In a toy's battery, the negative end of the cell is at the bottom and both terminals are at the top, so one conductor has to run the cell's whole length. Taking the cell's base and axis as datum, the sleeved cell is 14.2 mm across; the terminal's 3.2 mm head faces down at 53.4 mm height, 5.6 mm off the axis, and only 0.2 mm above an insulating spacer of 13.4 mm diameter. The plastic housing around them has narrowed to 7.6 mm inside radius at that height. The current is 2.5 A in use and 4.5 A at most, the battery gets dropped, and the maker needs 100,000 a year.

Space sets the section. The strip must slip between spacer and terminal, so it is 0.2 mm thick. Beside the cell its outer face lies at 7.35 mm radius. At 3 mm width its corners reach 7.5 mm and clear the housing; at 4 mm they would touch it near the top.

That leaves 0.6 mm² for the current. Brass C260 over about 65 mm gives 6.2e-8 x 0.065 / 0.6e-6 = 6.7 mΩ, a drop of 30 mV at 4.5 A, which is harmless. Brass also solders readily to the terminal and can be welded to the cell.

It is stamped and bent twice into a long C. The foot runs across the cell's base and 2 mm past its centre, for the weld. The riser stands 0.05 mm off the sleeve. The top shelf reaches right across under the terminal's head. Inside bend radii are 0.3 mm, more than the strip's thickness, so the bends don't crack.

The model, in build123d:

```python
"""Minus tab. z runs up the cell's axis, from 6.6 below the cell's base; +x points toward the terminal."""

import math
from build123d import *

CASE_TOP = 1.5
CELL_D, CELL_L, CELL_Z, CELL_BUTTON = 14.2, 52, 6.6, (5.5, 0.8)  # IEC 14500 with its protection
TAB_T, TAB_W, TAB_BEND = 0.2, 3, 0.3
TERMINAL_X = 3.5
TERMINAL_V = -4.4
TERMINAL_HEAD_H = 0.6
SPACER_T = 2
SPACER_Z = CELL_Z + CELL_L - CELL_BUTTON[1]
CASE_H = SPACER_Z + SPACER_T + TAB_T + TERMINAL_HEAD_H + CASE_TOP


def tab_line(plus):
    """The middle of a cell tab as (radius, z): from the cell's end to the shelf under its terminal."""
    shelf, terminal = CASE_H - CASE_TOP - TERMINAL_HEAD_H - TAB_T / 2, math.hypot(TERMINAL_X, TERMINAL_V)
    foot, rise, end = (CELL_Z + CELL_L + TAB_T / 2, 2.4, terminal + 1.6) if plus else (CELL_Z - TAB_T / 2, CELL_D / 2 + 0.15, terminal - 1.6)
    return [(-2, foot), (rise, foot), (rise, shelf), (end, shelf)]


plus = False

with BuildPart() as tab:
    with BuildSketch(Plane.XZ):
        with BuildLine():
            FilletPolyline(*tab_line(plus), radius=TAB_BEND + TAB_T / 2)
        trace(line_width=TAB_T)
    extrude(amount=TAB_W / 2, both=True)

result = tab.part
```
